This body hooks over the rim of a steel drum and carries the hand screw that pinches the rim, and the terminal of a grounding lead; 5,000 are needed a year. With the screw axis as x = 0 and the arm's rim-side face as y = 0, positive toward the knob, the 5/16-24 UNF screw has a 90° point that reaches y = -19.6 when shut, and the terminal's 10 x 29.4 mm palm sits on a face tipped 17° away from the drum, with No. 10-32 screws at (47.0, 13.4) and (62.2, 18.1) that reach 6.4 mm deep. Rims are up to 15 mm thick with 15 mm free behind them, the screw pushes with up to 2.5 kN, and the hook scrapes painted steel 20 times a day amid damp and solvent splashes, in a set where every 100 g counts.

The bend takes the whole 2.5 kN as bending, so it sets the material. With a 12 mm wall, 19 mm width and an outer rib 3 mm high, I estimate 180 MPa at its inside, to be tested. Nickel-aluminium bronze C95500 yields at 275 MPa; common brass, at about 110, would stay bent. Bare bronze also has no plating to scrape off.

Sand casting suits 5,000 a year. The mould parts on the mid-plane with 2° of draft, and the teeth run along the pull. Three teeth at 6 mm pitch put a valley on the screw axis, so the rim is pressed between two supports. The mouth is 18 mm clear, and jaw plus rib take 13.5 mm behind the rim.

A 14 mm boss lengthens the screw thread to 10.8 mm. The terminal seat is milled 0.4 mm deep for flat contact and leaves 7.6 mm of metal for the screws.

The model, in CadQuery:

```python
"""J-clamp body."""

import cadquery as cq
from math import cos, degrees, radians, sin, tan

CLAMP_D = 5 / 16 * 25.4
LUG_SCREW_D = 0.19 * 25.4
J_WIDTH, ARM, J_DRAFT, J_EDGE = 19, 8, 2, 1.2
MOUTH, THROAT, THROAT_ARC, JAW_T, JAW_END, JAW_TAPER = 20, 16.5, 152, 8.5, 7.5, 3
BEND_WALL = 12
TEETH, TOOTH_PITCH, TOOTH_H, VALLEY_R, CORNER_R = 3, 6, 2.5, 1, 1.6
KNEE_X, KNEE_R, TAIL_ANGLE, TAIL_L = 29, 40, 17, 43.5
RIB_W, RIB_H = 8, 3
RIB_TOP = 2.2  # the rib runs on over the bend to the boss
BOSS_D, BOSS_FOOT, BOSS_H = 14, 30, 2.8
TAIL_HOLE = 6.5
SEAT_L, SEAT_DEPTH = 30, 0.4  # milled lug seat
LUG_PITCH = 15.9
TAIL = cq.Location((KNEE_X, 0, 0), (0, 0, 1), TAIL_ANGLE)
J_SEAT = TAIL * cq.Location((TAIL_L - TAIL_HOLE, ARM - SEAT_DEPTH, 0), (1, 0, 0), -90)
BOSS = cq.Location((0, ARM + BOSS_H, 0), (1, 0, 0), -90)
LUG_HOLES = [(0, 0), (-LUG_PITCH, 0)]


def at(place, x=0, y=0):
    return (place * cq.Location((x, y, 0))).toTuple()[0][:2]


def drafted(outline, height, angle, edge):
    """A smooth outline drawn up from the parting with draft, its top edge rounded."""
    inset = height * tan(radians(angle))
    up = cq.Vector(0, 0, height)
    prism = cq.Solid.extrudeLinear(outline, up)
    walls, rim = [], []
    for side in prism.Faces():
        if side.BoundingBox().zlen < height / 2:
            continue
        foot = min(side.Edges(), key=lambda e: e.Center().z)
        start, end = foot.startPoint(), foot.endPoint()
        start_top = start + up - side.normalAt(start).normalized() * inset
        end_top = end + up - side.normalAt(end).normalized() * inset
        if foot.geomType() == "CIRCLE":
            # An arc's wall is part of a cone, the sloping side of a revolved wedge
            centre = foot.arcCenter()
            axis = (start - centre).cross(foot.positionAt(0.5) - centre).normalized()
            wedge = cq.Solid.revolve(
                cq.Wire.makePolygon([start, start_top, start + up], close=True),
                [],
                degrees(foot.Length() / foot.radius()),
                centre,
                centre + axis,
            )
            wall = next(f for f in wedge.Faces() if f.geomType() == "CONE")
        else:
            wall = cq.Face.makeFromWires(
                cq.Wire.makePolygon([start, end, end_top, start_top], close=True)
            )
        walls.append(wall)
        rim.append(max(wall.Edges(), key=lambda e: e.Center().z))
    top = cq.Face.makeFromWires(cq.Wire.combine(rim, 1e-4)[0])
    pad = cq.Solid.makeSolid(cq.Shell.makeShell([outline, top, *walls]))
    return cq.Workplane(obj=pad).faces(">Z").edges().fillet(edge)


def j_casting():
    """The screw's axis is y, the arm's inner face y = 0, the parting z = 0."""
    outer_r = (ARM + MOUTH + JAW_T) / 2
    inner_x, outer_x = MOUTH / 2 - THROAT, outer_r - THROAT - BEND_WALL
    rib_x = outer_x - (RIB_H - RIB_TOP) / 2
    # The first two teeth stand astride the screw, which closes into the valley between them
    teeth = [((1 - k) * TOOTH_PITCH / 2, -MOUTH + TOOTH_H * (k % 2 == 0)) for k in range(2 * TEETH - 1)]
    knee = (KNEE_X - ARM * tan(radians(TAIL_ANGLE / 2)), ARM)
    throat_end = (
        inner_x + MOUTH / 2 * cos(radians(90 + THROAT_ARC)),
        -MOUTH / 2 + MOUTH / 2 * sin(radians(90 + THROAT_ARC)),
    )
    taper = radians(JAW_TAPER)
    back_end = (outer_x + outer_r * sin(taper), ARM - outer_r - outer_r * cos(taper))
    sole_end = (JAW_END, back_end[1] + (JAW_END - back_end[0]) * tan(taper))

    hook_wire = (
        cq.Workplane("XY")
        .moveTo(inner_x, 0)
        .lineTo(KNEE_X, 0)
        .lineTo(*at(TAIL, TAIL_L))
        .lineTo(*at(TAIL, TAIL_L, ARM))
        .lineTo(*knee)
        .lineTo(outer_x, ARM)
        .threePointArc((outer_x - outer_r, ARM - outer_r), back_end)
        .lineTo(*sole_end)
        .lineTo(JAW_END, -MOUTH - 1)
        .polyline([*teeth, throat_end], includeCurrent=True)
        .threePointArc((inner_x - MOUTH / 2, -MOUTH / 2), (inner_x, 0))
        .close()
        .val()
    )
    hook = cq.Face.makeFromWires(hook_wire)
    hook = hook.fillet2D(KNEE_R, [v for v in hook.Vertices() if abs(v.X - KNEE_X) < 2])
    hook = hook.fillet2D(
        CORNER_R,
        [
            v
            for v in hook.Vertices()
            if v.X > 2 * KNEE_X or (v.X > 1 and v.Y < -1) or -MOUTH + 0.1 < v.Y < -1
        ],
    )
    hook = hook.fillet2D(VALLEY_R, [v for v in hook.Vertices() if abs(v.Y + MOUTH) < 0.1])

    rib_low, rib_high = -MOUTH - JAW_T - RIB_H, ARM + RIB_TOP
    rib_wire = (
        cq.Workplane("XY")
        .moveTo(0, rib_high)
        .lineTo(rib_x, rib_high)
        .threePointArc(
            (rib_x - (rib_high - rib_low) / 2, (rib_high + rib_low) / 2), (rib_x, rib_low)
        )
        .tangentArcPoint((sole_end[0] - 1, sole_end[1] + 0.5), relative=False)
        .close()
        .val()
    )
    rib = cq.Face.makeFromWires(rib_wire)
    # These corners end up buried in the boss and the jaw
    rib = rib.fillet2D(CORNER_R, [v for v in rib.Vertices() if v.X > -1])

    inside = (
        cq.Workplane("XY", origin=(0, -MOUTH / 2, 0))
        .slot2D(2 * THROAT + ARM, MOUTH + ARM)
        .extrude(RIB_W)
    )
    boss = (
        cq.Workplane(cq.Plane(BOSS))
        .workplane(offset=-BOSS_H - J_EDGE)
        .ellipse(BOSS_FOOT / 2, J_WIDTH / 2 - 0.3)
        .workplane(offset=BOSS_H + J_EDGE)
        .circle(BOSS_D / 2)
        .loft()
    )
    return (
        drafted(rib, RIB_W / 2, J_DRAFT, J_EDGE)
        .cut(inside)
        .union(drafted(hook, J_WIDTH / 2, J_DRAFT, J_EDGE))
        .mirror("XY", union=True)
        .union(boss)
    )


seat = cq.Workplane(cq.Plane(J_SEAT * cq.Location((TAIL_HOLE, 0, 0)))).box(
    2 * SEAT_L, 2 * J_WIDTH, ARM, centered=(True, True, False)
)
lug_holes = (
    cq.Workplane(cq.Plane(J_SEAT)).pushPoints(LUG_HOLES).circle(LUG_SCREW_D / 2).extrude(-ARM)
)
clamp_hole = cq.Workplane(cq.Plane(BOSS)).circle(CLAMP_D / 2).extrude(-(ARM + BOSS_H + 1))

result = j_casting().cut(seat).cut(lug_holes).cut(clamp_hole)
```
